- Job: lets a bolt clamp a mud scraper's arms to a hollow column without squashing the column.
- Column: square steel tube, 80 mm outside, 3 mm wall.
- Bolts: M10, passing straight through from one side face to the other. Two sit in each column, 44 mm apart along it.
- Outside the column, a 5 mm steel arm lies on each of the two faces.
- Clamp load: 15 kN per bolt.
- Environment: mud, water and jolts from stones.
- Quantity: 80 a year.

Tightened to 15 kN, the bolt would pull the column's 3 mm walls together and lose its grip. A sleeve between the two faces has to take that force.

I cut it from 16 x 2.5 mm S235 tube. The bore is then 11 mm, the normal clearance for M10, so nothing needs drilling. The section is 106 mm², and 15 kN on it gives 141 MPa against a yield of 235 MPa.

The length is 80 mm, flush with both faces, so that the arms bear on the sleeve and the column together. It is welded in round both ends, and the welds are ground flush with the column's faces, since a bead left standing would hold the arms off. At 16 mm outside, two neighbours still leave 28 mm of column wall between them.

Both ends are plain square saw cuts.

CAD program (CadQuery, mm):

```python
"""Crush tube."""

import cadquery as cq

TUBE = 80
CRUSH_TUBE = (16, 2.5)  # outside diameter and wall; welded through the column, to bear the bolts' clamp load

diameter, wall = CRUSH_TUBE

result = (
    cq.Workplane("XY")
    .circle(diameter / 2)
    .circle(diameter / 2 - wall)
    .extrude(TUBE)
)
```
